When a robot's upper arm swings too far back, this piece catches one of its two legs through a polyurethane buffer. In side view from the shoulder axis, x forward and z up, it stands on a flat foot at z = -84 that ends at x = -72, under an M8 screw at x = -36. At 65° of lean the leg's back is a flat 71.3 mm from the axis and 63.4° from vertical. The buffer, 26 mm along the arm, 22 mm wide and 13 mm thick, with a 2 mm bevel at both ends of its base, sits centred 38 mm up the arm with its face 71.6 mm from the axis. It peaks at 24 kN, and at 73° the leg must meet metal. A housing begins at x = -89.5. There is room for 13 mm inboard and 14 mm outboard of the screw. 1,000 pieces are needed a year.

A compact block under 24 kN, with one profile through its whole width, is quickest to mill from 6061-T6 plate. It is 24 mm wide, drilled in a jig and painted.

The buffer's seat is parallel to the leg's back and lies between two 6 mm lips that keep it from creeping sideways. The outer lip's top is tilted 8° further, so the leg lands flat on it at 73°. The inner lip stays clear of it.

The foot is 9 mm thick and 45 mm long, with a 9 mm hole and space round the screw's head. The push runs down and back, and passes 11 mm behind the foot's rear edge. It tries to tip the block, and the screw, 36 mm from that edge, must hold 24·11.3/36 = 7.5 kN. An M8's preload covers that; its shank helps friction against 11 kN sideways. The back bulges over the edge to support the seat, about 1 mm short of the housing.

CAD program (FreeCAD, mm):

```python
"""Stop block. Stands under a screw of the post's foot, and holds a buffer between two lips, square to the upper arm's back. The outer lip is the hard stop."""

import math
import FreeCAD as App
import Part
from FreeCAD import Vector

UPPER_ARM = 350
SHOULDER_RANGE = (-65, 95)
DRAFT = 1
SLOPE = math.tan(math.radians(DRAFT))
DECK_X = 72
DECK_TOP = -84
DECK_BOLT = (36, 55)
REAR_FRONT = -89.5
SHOULDER_BUFFER = (26, 22, 13)
BUFFER_FACE = 71.6
BUFFER_REACH, SHOULDER_HARD_STOPS = (38, 63.5), (-73, 100.3)  # at the rear and at the front
ARM_R = 72
ARM_TOP_R = 62
ARCH_HALF = 43
CLEAR = {2: 2.4, 3: 3.4, 4: 4.5, 5: 5.5, 6: 6.6, 8: 9}


def outline(points):
    """A face through points, given as x and z; a third figure rounds that corner."""
    corners = [Vector(p[0], 0, p[1]) for p in points]
    starts, ends, arcs = [], [], []
    for i, p in enumerate(points):
        at, r = corners[i], p[2] if len(p) > 2 else 0
        if not r:
            starts.append(at)
            ends.append(at)
            arcs.append(None)
            continue
        before = (corners[i - 1] - at).normalize()
        after = (corners[(i + 1) % len(corners)] - at).normalize()
        half = before.getAngle(after) / 2
        start = at + before * (r / math.tan(half))
        end = at + after * (r / math.tan(half))
        middle = at + (before + after).normalize() * (r / math.sin(half) - r)
        starts.append(start)
        ends.append(end)
        arcs.append(Part.Arc(start, middle, end).toShape())
    edges = []
    for i, arc in enumerate(arcs):
        if arc:
            edges.append(arc)
        edges.append(Part.LineSegment(ends[i], starts[(i + 1) % len(starts)]).toShape())
    return Part.Face(Part.Wire(edges))


def beside_arm(angle, along, off):
    """A spot along the side that the upper arm leans to and square to it, from the axis, with the shoulder at this angle."""
    lean = math.radians(abs(angle)) - math.asin((ARM_R - ARM_TOP_R) / UPPER_ARM)
    return math.copysign(1, angle) * (along * math.sin(lean) + off * math.cos(lean)), along * math.cos(lean) - off * math.sin(lean)


def spot(along, off):
    return beside_arm(SHOULDER_RANGE[0], along, off)


LEG_R, BUFFER_SEAT, SEAT_CORNER = ARM_R - SLOPE * ARCH_HALF, BUFFER_FACE + SHOULDER_BUFFER[2], 3.2
STOP_WIDE, STOP_FOOT, STOP_LIP = 24, 9, 6

toe, instep = 9 - DECK_BOLT[0], DECK_TOP + STOP_FOOT
near, far = (BUFFER_REACH[0] + k * SHOULDER_BUFFER[0] / 2 for k in (-1, 1))
overrun = math.radians(SHOULDER_RANGE[0] - SHOULDER_HARD_STOPS[0])
seat = [spot(near - STOP_LIP, BUFFER_SEAT - 5), spot(near, BUFFER_SEAT - 5), (*spot(near, BUFFER_SEAT), SEAT_CORNER), (*spot(far, BUFFER_SEAT), SEAT_CORNER)]
lip = [spot(along, LEG_R / math.cos(overrun) + along * math.tan(overrun)) for along in (far, far + STOP_LIP)]
back = [(*spot(far + STOP_LIP, BUFFER_SEAT - 1), 3), (REAR_FRONT + 2, instep + 4, 6), (-DECK_X, instep - 4, SEAT_CORNER), (-DECK_X, DECK_TOP)]

profile = outline([(toe, DECK_TOP), (toe, instep), (toe - 19, instep, SEAT_CORNER), *seat, *lip, *back])
block = profile.translated(Vector(0, -STOP_WIDE / 2, 0)).extrude(Vector(0, STOP_WIDE, 0))
hole = Part.makeCylinder(CLEAR[8] / 2, STOP_FOOT, Vector(-DECK_BOLT[0], 0, DECK_TOP))

result = block.cut(hole)
Part.show(result)
```
